A metal split ring clamps the painted collar of a laboratory drive. Something soft has to lie between them.

- Ring, measured from its axis: bore 54.4 mm, height 15 mm. Its slit is 5 mm wide and runs from 1.5 to 6.5 mm right of the centre line.
- Collar: 51 mm in diameter, lowered in from above. It needs about 0.3 mm of play on the diameter while the ring is open.
- Closing: the ring's bore shrinks by up to 1.4 mm, and the slit must stay free to shut.
- Grip: the collar must not slip under 18 N downward.
- The piece must stay put when the drive is pulled out.
- Surroundings: 5 to 40 °C, wiped with water and 70% ethanol, never sterilised.
- No budget for a mould. 1,500 a year.

With no mould to spend on, the lining is a plain strip, cut on a steel-rule die from self-adhesive felt and rolled into the bore. Dense felt gives way under the clamp and lets the collar slide in.

Stock 1.5 mm thick, on 0.05 mm of adhesive, leaves 54.4 − 3.1 = 51.3 mm, which is the play asked for. Glue over the whole back holds the strip when the drive is drawn out.

It is 13 mm high, so it sits 1 mm inside both mouths of the ring, where the collar's edge is less likely to catch and peel it. Its ends stop at the slit's two sides. That makes an arc of about 349°, some 161 mm long at mid-thickness, and nothing gets pinched when the ring shuts.

A squeeze of 0.1 mm a side is estimated to hold 18 N, which is the load with nothing to spare. The ring can close further, to (1.4 − 0.3) / 2 = 0.55 mm a side, so the knob has to be turned past that first 0.1 mm. The grip has to be tested, also with felt that has settled or been wetted with ethanol.

The model, in OpenSCAD:

```openscad
// Liner.

$fn = 96;

drive_d = 51;  // the drive where it is gripped
drive_play = 0.3;  // its play in the open ring
liner_t = 1.5;  // dense wool felt, set back from both mouths and glued over its whole back
liner_h = 13;
liner_r = (drive_d + drive_play) / 2 + liner_t;
slit_x = 4;
slit_w = 5;
liner_start = acos((slit_x - slit_w / 2) / liner_r);  // its ends lie at the slit
liner_stop = acos((slit_x + slit_w / 2) / liner_r);
liner_arc = 360 - liner_start + liner_stop;

module liner() {
    rotate([0, 0, liner_start])
        rotate_extrude(angle = liner_arc)
            translate([liner_r - liner_t / 2, 0])
                square([liner_t, liner_h], center = true);
}

liner();
```
